Inside a small mechanical bird, one frame (100 a year) carries every pivot but the beak's. The datum is the top of an 8 mm post, which enters it by 3 mm; x is forward and z up. Two 1.2 mm push rods pass 2 mm either side of the post's axis. A 2.97 mm arbor at x −17, z 7 carries a lever whose right face lies on the middle plane; it reaches 29 mm forward and must stay under a 3 mm foot. A pin with a 1.45 mm spigot at x 12, z 9.1 carries a crank whose right face lies 4.7 mm right of the middle. A 2.5 mm brass neck tube turns upright at x 12, between a collar at z 25.5 and the head at z 32.4. A 2 mm spring peg sits at x −1.3, z 23.1. Body halves screw on with M2 from both sides at x −8, z 14, on faces 13 mm apart. Forces stay under 1 N, and the bearings run dry.

All the pivots must agree with one another, so the frame is one piece, milled from flat brass bar. A web 1.6 mm thick lies on the right-hand side and everything else stands up from it, so nearly all the milling is done from the left in one set-up. Brass also suits the steel arbor and rods, which run dry. The neck tube is brass too, a poorer pair that wears sooner, but its load is light.

The boss for the lever's arbor is 6.45 mm long, and past its countersink the bore guides the arbor over 6.15 mm. With 0.03 mm of play, the lever's end 29 mm away strays by only 0.14 mm, and stays under its foot. The crank's boss stands just 0.15 mm above the web, to bring the crank to its own plane.

The neck turns in a block with a 2.55 mm bore 6.7 mm long, which fits between collar and head with 0.1 mm to spare at each. The base, 13 mm wide, has an 8.1 mm socket for the post and two 1.3 mm guide holes for the rods. A 4.6 mm boss across the full 13 mm takes both body screws.

The part in build123d (millimetres):

```python
"""Bird frame. Drawn flat about the top of the post: the web at the bottom, and on it the base, three bosses and the neck's bearing.
In the finished solid x runs backward, y up, and z to the bird's left from the web's outer face, which lies 6.5 mm right of the post's axis."""

import math
from build123d import *

def sin(angle):
    return math.sin(math.radians(angle))


def cos(angle):
    return math.cos(math.radians(angle))


def tan(angle):
    return math.tan(math.radians(angle))


def polar(radius, angle):
    return Vector(radius * cos(angle), radius * sin(angle))


RUN = 0.05  # play of a running fit, and of a pin or bush that is set in retaining compound
SEAM = 0.1  # room for solder or glue
SHAKE = 0.1  # end play
LEAD_IN = 0.3
PEG_D = 2  # pegs and steady pins
PEG_HOLE = PEG_D + RUN
POST_D = 8
POST_TOP = 319
NECK_X = 12
NECK_Z = 351.4
HEAD_SWING = 60
ROD_D = 1.2
ROD_Y = 2
ROD_TOP = 324.5
FRAME_W, FRAME_WEB, FRAME_FOOT, FRAME_SHELF = 13, 1.6, 316, 321.5
SHELL_SCREW = Vector(-8, 333)
SMALL_T, SMALL_ARM, PIVOT_D = 2, 1.5, 3  # the levers' thickness, half width and pivot
PIVOT_SPIGOT = 1.5
PIVOT_HEAD_D = 5
TAIL_PIVOT = Vector(-17, ROD_TOP + SMALL_ARM)
BELL_LEAN = 10
BELL_Y = -2.7
BELL_PIVOT = Vector(NECK_X, ROD_TOP + SMALL_ARM + NECK_X * sin(BELL_LEAN))
NECK_D = 2.5
NECK_ARM = 3.6
NECK_ARM_T = 1
NECK_ARM_Z = 339
COLLAR_L = 4.5
NECK_PEG_D = 1
KNOB_AT = Vector(NECK_X, 0) + polar(NECK_ARM, -90 - HEAD_SWING / 2)
HEAD_SPRING_L = 10
HEAD_ANCHOR = Vector(KNOB_AT.X - NECK_PEG_D / 2 - HEAD_SPRING_L - PEG_D / 2, 342.1)
BASED = (Align.CENTER, Align.CENTER, Align.MIN)
LOW = (Align.MIN, Align.MIN, Align.MIN)
UP, DOWN = Vector(0, 0, 1), Vector(0, 0, -1)
Y = Vector(0, 1, 0)


def route(corners, closed=False):
    """Lines through corners (point, radius), rounded at those that have a radius."""
    legs, count = [], len(corners)
    for k, (point, radius) in enumerate(corners):
        if not radius:
            legs.append([point])
            continue
        a, b = (corners[k - 1][0] - point).normalized(), (corners[(k + 1) % count][0] - point).normalized()
        half = a.get_angle(b) / 2
        legs.append([point + a * (radius / tan(half)), point + (a + b).normalized() * (radius / sin(half) - radius), point + b * (radius / tan(half))])
    edges = []
    for k, leg in enumerate(legs):
        if len(leg) == 3:
            edges.append(Edge.make_three_point_arc(*leg))
        if (closed or k < count - 1) and (legs[(k + 1) % count][0] - leg[-1]).length > 1e-5:
            edges.append(Edge.make_line(leg[-1], legs[(k + 1) % count][0]))
    return Wire(edges)


def level(corners):
    return [(c, 0) if isinstance(c, Vector) else c if isinstance(c[0], Vector) else (Vector(c[0], c[1]), c[2] if len(c) > 2 else 0) for c in corners]


def facing_up(wire):
    face = Face(wire)
    return face if face.normal_at().Z > 0 else -face


def outline(*corners):
    """A closed figure through corners (x, y) or (x, y, radius)."""
    return facing_up(route(level(corners), closed=True))


def about(origin, *corners):
    return outline(*[(point - origin, radius) for point, radius in level(corners)])


def drill(diameter, at, along, depth, sunk=0):
    """A hole from at; sunk is the diameter of its countersink."""
    with Locations(Plane(Vector(at), z_dir=along)):
        Cylinder(diameter / 2, depth, align=BASED, mode=Mode.SUBTRACT)
        if sunk:
            Cone(sunk / 2, diameter / 2, (sunk - diameter) / 2, align=BASED, mode=Mode.SUBTRACT)


def pierce(diameter, *places):
    """Holes right through, along Z."""
    with Locations(*places):
        Hole(diameter / 2)


def block(x0, x1, y0, y1, z0, z1, mode=Mode.ADD):
    with Locations((x0, y0, z0)):
        Box(x1 - x0, y1 - y0, z1 - z0, align=LOW, mode=mode)


NECK_LUG_Z = NECK_ARM_Z + NECK_ARM_T + COLLAR_L + SHAKE
TAIL_BOSS_H, BELL_BOSS_H = (FRAME_W - SHAKE) / 2, (FRAME_W - SHAKE) / 2 + BELL_Y - SMALL_T

top = Vector(0, POST_TOP)
with BuildPart() as piece:
    extrude(about(top, (-5.5, FRAME_FOOT), (5.5, FRAME_FOOT), (5.5, FRAME_SHELF, 2), (15.5, 325.5, 2), (15.5, NECK_Z - SHAKE), (8.5, NECK_Z - SHAKE), (8.5, 327, 2), (-2, 326, 2),
                  (-3.5, 335, 3), (2.2, 342.4, 2.2), (-1.5, 345.8, 2.2), (-10.8, 336, 2.5), (-13, 329.5, 2), (-20, 329, 2.5), (-20, 323, 2.5), (-5.5, FRAME_SHELF, 2)), FRAME_WEB)
    block(-5.5, 5.5, FRAME_FOOT - POST_TOP, FRAME_SHELF - POST_TOP - 1.5, 0, FRAME_W)
    block(8.5, 15.5, NECK_LUG_Z - POST_TOP, NECK_Z - SHAKE - POST_TOP, 0, FRAME_W / 2 + 3.5)
    for place, height in ((TAIL_PIVOT, TAIL_BOSS_H), (BELL_PIVOT, BELL_BOSS_H)):
        with Locations(place - top):
            Cylinder(PIVOT_HEAD_D / 2, height, align=BASED)
    with Locations(SHELL_SCREW - top):
        Cylinder(2.3, FRAME_W, align=BASED)
    drill(PIVOT_D, TAIL_PIVOT - top, UP, TAIL_BOSS_H, sunk=PIVOT_D + 2 * LEAD_IN)
    drill(PIVOT_SPIGOT, BELL_PIVOT - top + UP * BELL_BOSS_H, DOWN, BELL_BOSS_H, sunk=PIVOT_SPIGOT + 2 * LEAD_IN)
    pierce(2, SHELL_SCREW - top)
    pierce(PEG_HOLE, HEAD_ANCHOR - top)
    drill(POST_D + SEAM, (0, FRAME_FOOT - POST_TOP, FRAME_W / 2), Y, POST_TOP - FRAME_FOOT)
    for side in (1, -1):
        drill(ROD_D + SEAM, (0, 0, FRAME_W / 2 + side * ROD_Y), Y, FRAME_SHELF - POST_TOP)
    drill(NECK_D + RUN, (NECK_X, NECK_Z - POST_TOP, FRAME_W / 2), -Y, NECK_Z - NECK_LUG_Z)
    mirror(about=Plane.YZ, mode=Mode.REPLACE)  # it is milled from the bird's left side

result = piece.part
```
